This wall closes the outer end of a miniature drive cage, while three moving bars pass through it. Use the drive axis as datum, y across and z up.

Side plates stand 2.68 mm apart, 3.0 mm over their outer faces. Each has slots 0.95 mm high and 0.26 mm wide at z = 0 and ±2.6 mm. Rails above and below leave 7.24 mm of height.

Through the middle pass a moving bar with its leaf, y -0.18 to +0.23 mm, and a fixed leaf, y -0.89 to -0.61 mm; both lie within z ±0.9 mm. Above and below pass two more bars with leaves 2.0 mm wide, between 2.28 and 2.64 mm from the axis. Leave 0.2 mm round everything. All the bars slide 0.7 mm along the axis at 330 Hz.

Against the outer face butt two shelves, 0.16 mm thick, at z = ±1.75 mm, with 0.06 N sideways on each, and a block at y -1.34 to -0.89 mm. Eighty a year.

Three openings with two rungs between them answer this layout. The rungs are 0.4 mm high and centred at ±1.75 mm, so each shelf has solid material behind it.

The middle opening is 2.2 × 3.1 mm, which leaves 0.21 mm beside the fixed leaf and a 0.24 mm strip for the block to butt on. The outer two are 2.4 × 1.2 mm and give the 2.0 mm leaves 0.2 mm on each side.

That width costs material: the strips beside the outer openings are only 0.14 mm wide. The upper and lower tabs lie beside these openings and thicken the strips to 0.30 mm over most of their height. Each tab is 0.85 mm high, with 0.1 mm of play in its slot for glue.

I cut the web by laser from 0.16 mm carbon fibre laminate, 2.68 × 7.24 mm without the tabs. The sheet is stiff enough to hold the side plates apart with such narrow strips, and all openings are made in one setting.

The part in CadQuery (millimetres):

```python
"""End web. A ladder: one bar passes through each bay.

Drawn flat, about the drive axis: x here is across (y in the cage), y is up (z in the cage), and z runs along the drive axis from mid thickness.
"""

import cadquery as cq

CAGE_T = 0.16
RUNNING_PLAY = 0.2
CAGE_W = 3.0
CAGE_INSIDE = CAGE_W - 2 * CAGE_T
TAB_L, TAB_PITCH = 0.85, 2.6
RAIL_Z = 3.7
BAYS = 3
SHELF_Z, RUNG_W, MAIN_BAY_W, GUIDE_BAY_H = 1.75, 0.4, 2.2, 1.2
WEB_H = 2 * RAIL_Z - CAGE_T
GUIDE_W = 2.0  # along the flexures

tabs = cq.Workplane("XY").rarray(1, TAB_PITCH, 1, BAYS).box(CAGE_W, TAB_L, CAGE_T)
main_bay = cq.Workplane("XY").box(MAIN_BAY_W, 2 * SHELF_Z - RUNG_W, CAGE_T)
guide_bays = (
    cq.Workplane("XY")
    .rarray(1, 2 * SHELF_Z + RUNG_W + GUIDE_BAY_H, 1, 2)
    .box(GUIDE_W + 2 * RUNNING_PLAY, GUIDE_BAY_H, CAGE_T)
)

web = (
    cq.Workplane("XY")
    .box(CAGE_INSIDE, WEB_H, CAGE_T)
    .union(tabs)
    .cut(main_bay)
    .cut(guide_bays)
)

result = web
```
